One of the robot's wrist axes is worked from a motor further up the forearm. A crank on the motor and a lever on the wrist turn together, and your part ties them.

Crank and lever both have a 26 mm radius, and their axes are 92 mm apart, so the link stays parallel to the line between them. Each end turns on a hardened 6 mm pin with 5 mm of free length between its seat and its head. Standard composite bushes, 6 × 8 × 4 mm, are on the shelf. In mid-travel the link stands square to both levers; they swing 45° each way.

The motor's gear gives 21 N m all day and 37 at peak. The link both pulls and pushes. No grease, please: a nylon cover hides it, and nobody will service it. Up to 20 mm of width is free. We need 300 a year.

The force is highest at the ends of travel, where the lever shortens to 26 × cos 45° = 18.4 mm: 37 / 0.0184 = 2.0 kN, in pull and in push.

A flat bar with two eyes is enough. I laser-cut it from 4 mm C45, ream the eyes to 8 mm for the dry bushes, and blacken it. The bushes set the thickness: 4 mm fills them and leaves 0.5 mm of air on each side on the pins. The bar is 14 mm wide, with round ends.

Beside an eye 6 × 4 = 24 mm² remain, which gives 84 MPa. In push it would buckle the thin way at about 18 kN, nine times the load. The bushes see the same 2.0 kN on 6 × 4 mm, 84 MPa at peak and 48 all day, so they will wear before the steel does.

CAD program (build123d, mm):

```python
"""Wrist link."""

import math
from build123d import *

ARM6_T = 438
WRIST_T = 530
LINK_T = 4
LINK_EYE = 8
CUT = Mode.SUBTRACT


def rod(d, z0, z1, mode=Mode.ADD, at=None):
    """A cylinder from z0 to z1 at each of the places."""
    with Locations(*[place * Pos(0, 0, (z0 + z1) / 2) for place in at or [Pos()]]):
        Cylinder(d / 2, abs(z1 - z0), mode=mode)


def prism(sketch, h0, h1, mode=Mode.ADD, plane=Plane.XY):
    extrude(plane.offset(min(h0, h1)) * sketch, abs(h1 - h0), dir=plane.z_dir, mode=mode)


def strap(a, ra, b, rb):
    """Two circles and the tangents between them."""
    way, half = math.atan2(b[1] - a[1], b[0] - a[0]), math.acos((ra - rb) / math.dist(a, b))
    on = lambda c, r, turn: (c[0] + r * math.cos(way + turn), c[1] + r * math.sin(way + turn))
    with BuildSketch() as sketch:
        with BuildLine():
            ThreePointArc(on(a, ra, half), on(a, ra, math.pi), on(a, ra, -half))
            Line(on(a, ra, -half), on(b, rb, -half))
            ThreePointArc(on(b, rb, -half), on(b, rb, 0), on(b, rb, half))
            Line(on(b, rb, half), on(a, ra, half))
        make_face()
    return sketch.sketch


WRIST_SPAN = WRIST_T - ARM6_T

with BuildPart() as link:
    prism(strap((0, 0), 7, (WRIST_SPAN, 0), 7), 0, LINK_T)
    rod(LINK_EYE, 0, LINK_T, CUT, [Pos(0, 0), Pos(WRIST_SPAN, 0)])

result = link.part
```
